On each side of a tracked mower the sprocket's gearmotor is bolted through a 4 mm frame wall, which is too thin to take the load alone; this piece reinforces it from outside. With the sprocket's axis as datum, a 72 mm pilot passes through, and four M10 bolts sit at the corners of a 68 mm square. The wall ends 162 mm below the axis, but a square tube of 80 mm that carries the track beam must be welded on from 102 to 182 mm below it, and from 40 to 120 mm toward the far end. The track pulls with up to 1,430 N, 75 mm outboard of this piece's outer face. A year's need is 1,000.

Two loads meet here: the overhung track pull, and a bracket that reaches 20 mm below the wall. One flat plate of 6 mm S235 takes both. It is laser-cut, and the same cut serves left and right.

Round the gearmotor it is a disc of 200 mm. The pull's moment is 1,430 N × 75 mm = 107 N·m, and over 200 mm that becomes a pair of forces of about 540 N at the rim, instead of a much larger pair at the 68 mm bolt square. With the wall, the bolts clamp 10 mm of steel.

Straight edges run from the disc down to a foot with 12 mm corners. The foot stands 12 mm beyond the tube at its lower corners, which gives the weld a land below the wall's edge. At the tube's upper far corner the plate ends flush, so the weld is smallest there. The holes are 72.4 mm for the pilot and 11 mm for the bolts.

The model, in build123d:

```python
"""Gearbox plate. It spreads the track's pull on the overhung sprocket into the wall, and runs down to carry the near beam bracket."""

import math
from build123d import *

SIDES = (-1, 1)  # left, right
CLEARANCE = {3: 3.4, 4: 4.5, 5: 5.5, 6: 6.6, 8: 9, 10: 11, 12: 13.5, 16: 16.5}  # holes for screws
BRACKET = 80  # square tube from wall to beam
BRACKET_Y = (215, 580)
BRACKET_LAND = 12
SPROCKET_Y, SPROCKET_Z = 135, 352
BEAM_TOP = 170
GEARBOX_HOLE = 72.4
GEARBOX_PLATE_D, GEARBOX_PLATE_T = 200, 6
GEARBOX_BOLTS = [(34 * a, 34 * b) for a in SIDES for b in SIDES]


def wrap(*wheels):
    """The arcs and straights of a band round wheels (x, y, r), anticlockwise; a wheel with negative r bears on its back."""
    ways, edges = [], []
    for (x, y, r), (u, v, s) in zip(wheels, wheels[1:] + wheels[:1]):
        ways.append(math.atan2(v - y, u - x) - math.acos((r - s) / math.hypot(u - x, v - y)))
    rim = lambda w, a: Vector(w[0] + w[2] * math.cos(a), w[1] + w[2] * math.sin(a))
    for k, w in enumerate(wheels):
        turn = (ways[k] - ways[k - 1]) % math.tau - math.tau * (w[2] < 0)
        edges.append(Edge.make_three_point_arc(rim(w, ways[k - 1]), rim(w, ways[k - 1] + turn / 2), rim(w, ways[k])))
        edges.append(Edge.make_line(rim(w, ways[k]), rim(wheels[(k + 1) % len(wheels)], ways[k])))
    return edges


def hull(*wheels):
    return Face(Wire(wrap(*wheels)))


foot = [(BRACKET_Y[0] + s * BRACKET / 2 - SPROCKET_Y, BEAM_TOP - SPROCKET_Z, BRACKET_LAND) for s in SIDES]
with BuildPart() as plate:
    extrude(hull((0, 0, GEARBOX_PLATE_D / 2), *foot), GEARBOX_PLATE_T)
    Hole(GEARBOX_HOLE / 2)
    with Locations(GEARBOX_BOLTS):
        Hole(CLEARANCE[10] / 2)

result = plate.part
```
